Each motor-driven syringe pump has a pusher that runs between two upright end plates. Fingers must be kept off it. The same part has to tie the plates' tops together and hold a home sensor. There are six pumps in a machine, 1,200 a year.

The datum is the motor's flange plane and the plunger's axis. The plates are 57 mm wide, with tops 29 mm above the axis. They occupy 0 to 8 mm and 101 to 111 mm along the pump. Each has two M4 threads in its top, 12 mm either side of the middle, at 4 and 106 mm. Their feet are screwed to a base 41 mm below the axis; the base's top is at −36 mm.

A blocked needle forces the plates apart with 900 N on the axis. The sensor is M5 and looks down at 15.5 mm. The next pump is 66 mm away, centre to centre.

Guard, tie and sensor bracket can be one channel of sheet over both plates. I laser-cut it from 1.5 mm galvanised steel and bend it twice. Zinc needs no later coating, and there is no tool to pay for.

The 900 N acts 41 mm above the base screws and 29 mm below the cover. The cover's share is 900 × 41 / 70 = 527 N. That is about 7 MPa in the roof, across its screw holes, and some 260 N at each M4 screw. The holes are 4.5 mm, so friction under the heads carries this, and the screws must be tight.

The channel is 57.4 mm wide inside, which slips over the plates. Outside it is 60.4 mm and leaves 5.6 mm to the next pump. It runs the full 111 mm. Its sides reach down to −30 mm, so only a 6 mm gap stays open above the base.

A plain 5.2 mm hole takes the sensor between two nuts, so its distance to the pusher can be set.

The model, in build123d:

```python
"""Pump cover."""

from build123d import *

UP = (0, 0, 1)
BACK = (0, 1, 0)
SIDES = (-1, 1)
CLEARANCE = {3: 3.4, 4: 4.5, 5: 5.5, 6: 6.6, 8: 9, 10: 11, 12: 13.5}
SKIN = 1.5  # the cover's sheet
PUMP_W = 57
PUMP_TOP = 29
PUMP_FRONT_T = 8
PUMP_STROKE, PUMP_OVERRUN = 43, 2  # past the overrun the pusher meets the plate at the motor
PUSHER_TAIL = 23
PUSHER_NOSE = 17
PUSHER_AT = PUMP_FRONT_T + PUMP_OVERRUN + PUSHER_TAIL + PUMP_STROKE / 2
BARREL_FLANGE_T = 6
BARREL_PLATE_Y, BARREL_PLATE_T = PUSHER_AT + PUMP_STROKE / 2 + PUSHER_NOSE + PUMP_OVERRUN + BARREL_FLANGE_T, 10
PUMP_COVER_LOW, PUMP_COVER_SCREW, PUMP_SENSOR_Y = -30, 12, 15.5


def seats(points, way):
    """Places on a face; each has its z along the way out of the face."""
    return [Plane(point, z_dir=way).location for point in points]


def level(pairs, z):
    """Points of a hole pattern on a level face."""
    return [(x, y, z) for x, y in pairs]


def drill(points, way, d, depth):
    with Locations(*seats(points, way)):
        Hole(d / 2, depth)


def clear(points, way, m, depth):
    drill(points, way, CLEARANCE[m], depth)


def folded(corners, t):
    """Section of bent sheet. The corners run anticlockwise along its outside; the inside radius is one thickness."""
    with BuildSketch() as section:
        with BuildLine():
            FilletPolyline(*corners, radius=2 * t)
            offset(amount=t, side=Side.LEFT)
        make_face()
    return section.sketch


PUMP_COVER_SCREWS = [(s * PUMP_COVER_SCREW, y) for y in (PUMP_FRONT_T / 2, BARREL_PLATE_Y + BARREL_PLATE_T / 2) for s in SIDES]

half, top = PUMP_W / 2 + 0.2 + SKIN, PUMP_TOP + SKIN
with BuildPart() as cover:
    section = folded([(half, PUMP_COVER_LOW), (half, top), (-half, top), (-half, PUMP_COVER_LOW)], SKIN)
    extrude(Plane.XZ * section, amount=BARREL_PLATE_Y + BARREL_PLATE_T, dir=BACK)
    clear(level(PUMP_COVER_SCREWS, top), UP, 4, SKIN)
    drill([(0, PUMP_SENSOR_Y, top)], UP, 5.2, SKIN)

result = cover.part
```
